- Seals the air path between a floor robot's removable dust bin and its fan duct.
- The two faces stand upright and parallel, 2.0 mm apart with the bin in.
- Centred on one another are the bin's outlet, 64 x 20 mm, and the duct's mouth, 60 x 20 mm.
- The duct's face round its mouth is 76 mm wide and 32 high, with its upright edges rounded by 4 mm. The seal stays on the robot when the bin is out.
- The bin slides in from above past the seal, its lower edge chamfered by 1.2 mm, and is partly held by its grip.
- Up to 7,000 Pa of suction.
- Fine dust, often emptied; 200,000 a year.

Soft foam suits a seal that a bin rubs past every few days: it gives way to the chamfered edge and springs back. It is die-cut from 3 mm sheet and glued to the duct.

With the bin in, the gap squeezes it from 3 to 2 mm, a third of its thickness. That takes up moulding errors and leaves some grip on the bin, while the bin can still be drawn out by hand.

The opening is 62 x 20 mm, between the widths of the two mouths, so the foam hardly narrows the air path. Round it runs a 5 mm border, which makes the outside 72 x 30 mm. That leaves 1 mm of the duct's face above and below for placing it by hand; at each side the outer 2 mm follow the face's rounded edge. Corners are rounded, 3 mm outside and 2 mm inside, so that they don't tear or lift.

CAD program (FreeCAD, mm):

```python
"""Filter gasket."""

import FreeCAD as App
import Part
from FreeCAD import Vector

OUTLET_X = 32
OUTLET_Z0 = 27
OUTLET_Z1 = 47


def prism(w, h, r, z0, z1):
    """A w x h block centred on the Z axis, from z0 to z1, with upright edges rounded to r."""
    box = Part.makeBox(w, h, z1 - z0, Vector(-w / 2, -h / 2, z0))
    upright = [e for e in box.Edges if e.BoundBox.ZLength > (z1 - z0) / 2]
    return box.makeFillet(r, upright)


FOAM_T = 3
GASKET, GASKET_HOLE = (2 * OUTLET_X + 8, OUTLET_Z1 - OUTLET_Z0 + 10), (2 * OUTLET_X - 2, OUTLET_Z1 - OUTLET_Z0)

result = prism(*GASKET, 3, 0, FOAM_T).cut(prism(*GASKET_HOLE, 2, 0, FOAM_T))
Part.show(result)
```
